Design the front of a 48 x 165 mm servo drive. Datum: lower left corner, x right, z up, y back from the front face.

- It closes a case and chassis that begin at y = 2.2. Their walls, at x = 2 and 45.5, have ridges 0.95 high with rear edges at y = 11, at z = 30 and 120. No screws from the front.
- D-sub at (15.7, 107.5), jack screws 47.04 apart upright.
- Encoder socket 15 x 8.6 at (17.5, 71.3), latches 20 wide overall.
- Terminal block x 8.8 to 17.4, z 6.7 to 64.5; below it an earth arm, which crosses the floor from the right wall, already points forward at x 9 to 17.4, z 3 to 6.4. It ends in a screw boss, x 2.2 to 9.8, z 3 to 10.4, y -14 to -9.
- Lamp at (7, 50.7).
- Display board, its face at y = 6.5, screwed at (5.9, 150) and (40.1, 150). Digits 28 x 7 at (23, 158); four 2.5 keys at z = 150, x = 12.5 to 31.7.
- A bonded window, 31 x 20 x 1, at (23, 153.5), with a moulding stub on its back at z = 146.3.
- 220 V behind it; 30,000 a year.

Openings, bosses and snaps in one insulating piece call for a moulding, in flame-rated PC-ABS. The plate is 2.2 thick.

Four arms, 16 wide and 1.4 thick, hook behind the ridges. They bend 0.8 over a length of 9 mm: 1.5 x 1.4 x 0.8 / 9² = 2% strain, which the material stands. Three tongues in the corners locate the plate; the fourth corner is left to the earth arm.

For the same reason the terminal opening runs out through the lower edge, so the panel passes over an arm that is already there: it comes down behind the boss, which reaches 6.3 mm to the left of the opening, and then goes straight back into its snaps.

The window lies in a recess 1 mm deep, flush with the front, and a 3 mm hole in its seat takes the stub. Two bosses hold the display board at y = 6.5, with 1.75 pilot holes for tapping screws. A slide on each side of the mould forms the arms' barbs.

The part in FreeCAD (millimetres):

```python
"""Front panel."""

import math
import FreeCAD as App
import Part
from FreeCAD import Vector

TAPPING_PILOT = 1.75
WIDTH = 48
HEIGHT = 165
PANEL_T, SIDE_WALL, TOP_WALL = 2.2, 2, 2.4
SNAP_PLAY = 0.25
TONGUE_X, TONGUE_SIZE, TONGUE_R, TONGUE_PLAY = (4.7, 42.8), (5, 1.4, 2.5), 0.6, 0.15
ARM_Z, ARM_W, ARM_T, ARM_BARB, RIDGE_Y, RIDGE_H = (30, 120), 16, 1.4, 0.8, 11, 0.95
WINDOW_AT, WINDOW_W, WINDOW_H, WINDOW_T = (23, 153.5), 31, 20, 1
WINDOW_GATE_Z, GATE_RELIEF = 146.3, 3  # the window is gated on its back, and a hole in its seat takes the stub
KEY_X = 12.5
KEY_PITCH = 6.4
KEY_ROW = 150
KEY_D = 2.5
KEYS = [KEY_X + k * KEY_PITCH for k in range(4)]
GROOVE_Z, FLUTE_X, FLUTE_PITCH, FLUTES = 139.3, 30.5, 2, 8
LAMP_AT = (7, 50.7)
PLATE_X = 45.5
POWER_X, SPACER = 17.4, 8
CONTROL_TOP = POWER_X - SPACER
DISPLAY_Y = 6.5
DISPLAY_SCREWS = [(5.9, 150), (40.1, 150)]
BOSS_DEPTH = 5.4
DIGITS_Z = 158
DIGITS_SIZE = (28, 7, 4)
DSUB_Z = 107.5
DSUB_SCREWS = 47.04
DSUB_X = CONTROL_TOP + 6.3
SOCKET_AT, SOCKET_W, SOCKET_H = (17.5, 71.3), 15, 8.6  # latching six-way encoder socket, its shell earthed; a plug 12 thick clears the terminals
TERMINAL_PITCH = 5.08
TERMINAL_TOP = 61
HEADER_H = 8.6
EARTH_ARM_X = 9


def tan(degrees):
    return math.tan(math.radians(degrees))


def outline(corners, y):
    """A wire at y from corners (x, z), or (x, z, radius) where they are round."""
    points = [Vector(c[0], y, c[1]) for c in corners]
    bends = []
    for i, corner in enumerate(corners):
        p = points[i]
        radius = corner[2] if len(corner) > 2 else 0
        if not radius:
            bends.append((p, None, p))
            continue
        back = (points[i - 1] - p).normalize()
        ahead = (points[(i + 1) % len(points)] - p).normalize()
        half = back.getAngle(ahead) / 2
        reach = radius / math.tan(half)
        inward = (back + ahead).normalize()
        middle = p + inward * (radius / math.sin(half) - radius)
        bends.append((p + back * reach, middle, p + ahead * reach))
    edges = []
    for i, (start, middle, end) in enumerate(bends):
        if middle is not None:
            edges.append(Part.Arc(start, middle, end).toShape())
        edges.append(Part.LineSegment(end, bends[(i + 1) % len(bends)][0]).toShape())
    return Part.Wire(edges)


def rectangle(at, w, h, radius=0):
    """The corners of a rectangle centred at (x, z)."""
    x, z = at
    return [(x - w / 2, z - h / 2, radius), (x + w / 2, z - h / 2, radius), (x + w / 2, z + h / 2, radius), (x - w / 2, z + h / 2, radius)]


def tapered(at, w, h, radius, y, depth, taper):
    """A rectangular block from y to y + depth that narrows on the way."""
    inset = abs(depth) * tan(taper)
    base = outline(rectangle(at, w, h, radius), y)
    end = outline(rectangle(at, w - 2 * inset, h - 2 * inset, radius - inset if radius else 0), y + depth)
    return Part.makeLoft([base, end], True, True)


def opening(corners):
    """A cutter right through the panel."""
    return Part.Face(outline(corners, -1)).extrude(Vector(0, PANEL_T + 2, 0))


def round_opening(x, z, radius):
    return Part.makeCylinder(radius, PANEL_T + 2, Vector(x, -1, z), Vector(0, 1, 0))


def ceiling(x):
    """The height of the case's top wall, inside, at x; the bottom wall mirrors it."""
    return HEIGHT - TOP_WALL + (x - SIDE_WALL) * tan(0.52)


def arm_profile(wall, way):
    """A snap arm of the front panel in x and y, beside the wall at that x; way points into the drive."""
    face, catch = RIDGE_H + 0.05, RIDGE_Y + SNAP_PLAY
    steps = [(face, PANEL_T), (face, catch), (RIDGE_H - ARM_BARB, catch), (RIDGE_H - ARM_BARB, catch + 0.5), (face + 0.2, RIDGE_Y + 3), (face + ARM_T - 0.2, RIDGE_Y + 3), (face + ARM_T, PANEL_T)]
    return [(wall + way * x, y) for x, y in steps]


def socket_corners(grow):
    """The encoder socket's shell, a D on its side."""
    (x, z), w, h = SOCKET_AT, SOCKET_W / 2 + grow, SOCKET_H / 2 + grow
    return [(x + w, z - h, 1), (x + w, z + h, 1), (x - w + 2.5, z + h, 1), (x - w, z + h - 2.5, 1), (x - w, z - h + 2.5, 1), (x - w + 2.5, z - h, 1)]


def terminal_z(way):
    return TERMINAL_TOP - way * TERMINAL_PITCH


socket = opening(socket_corners(0.3))
top = terminal_z(0) + 3.7
left, right = POWER_X - HEADER_H - 0.3, POWER_X + 0.3
terminals = opening([(left, -1), (right, -1), (right, top), (left, top)])  # open below for the earth arm

panel = tapered((WIDTH / 2, HEIGHT / 2), WIDTH, HEIGHT, 1.2, PANEL_T, -PANEL_T, 1)
panel = panel.makeFillet(0.7, [e for e in panel.Edges if e.BoundBox.YMax < 0.01])

window = Part.Face(outline(rectangle(WINDOW_AT, WINDOW_W + 0.2, WINDOW_H + 0.2, 0.6), 0))
panel = panel.cut(window.extrude(Vector(0, WINDOW_T, 0)))
panel = panel.cut(tapered((WIDTH / 2, GROOVE_Z), WIDTH + 2, 1.4, 0, 0, 0.6, 15))
panel = panel.cut([tapered((FLUTE_X + k * FLUTE_PITCH, GROOVE_Z / 2), 1, GROOVE_Z - 4, 0, 0, 0.25, 30) for k in range(FLUTES)])

openings = [opening(rectangle((WINDOW_AT[0], DIGITS_Z), *DIGITS_SIZE[:2]))]
openings += [round_opening(x, KEY_ROW, KEY_D / 2 + 0.4) for x in KEYS]
openings.append(round_opening(WINDOW_AT[0], WINDOW_GATE_Z, GATE_RELIEF / 2))
openings.append(opening(rectangle((DSUB_X, DSUB_Z), 10.8, DSUB_SCREWS + 1, 1)))
openings += [round_opening(DSUB_X, DSUB_Z + dz, 3.3) for dz in (-DSUB_SCREWS / 2, DSUB_SCREWS / 2)]
openings.append(socket)
openings.append(opening(rectangle(SOCKET_AT, SOCKET_W + 5.5, 3.6)))
openings.append(round_opening(*LAMP_AT, 1))
openings.append(terminals)
panel = panel.cut(openings).removeSplitter()

additions = []
for z in ARM_Z:
    for wall, way in ((SIDE_WALL, 1), (PLATE_X, -1)):
        points = [Vector(x, y, z - ARM_W / 2) for x, y in arm_profile(wall, way)]
        additions.append(Part.Face(Part.makePolygon(points + points[:1])).extrude(Vector(0, 0, ARM_W)))

# tongues that locate it in the case's corners
for x in TONGUE_X:
    top = ceiling(x - TONGUE_SIZE[0] / 2) - TONGUE_PLAY - TONGUE_SIZE[1] / 2
    for z in [top] + ([HEIGHT - top] if x < EARTH_ARM_X else []):
        additions.append(tapered((x, z), *TONGUE_SIZE[:2], TONGUE_R, PANEL_T, TONGUE_SIZE[2], 5))

# the display board's bosses
pilots = []
for x, z in DISPLAY_SCREWS:
    base = Vector(x, DISPLAY_Y, z)
    additions.append(Part.makeCone(2.2, 2.3, DISPLAY_Y - PANEL_T, base, Vector(0, -1, 0)))
    pilots.append(Part.makeCone(TAPPING_PILOT / 2, TAPPING_PILOT / 2 - 0.05, BOSS_DEPTH, base, Vector(0, -1, 0)))

panel = panel.multiFuse(additions).removeSplitter()
result = panel.cut(pilots).removeSplitter()
Part.show(result)
```
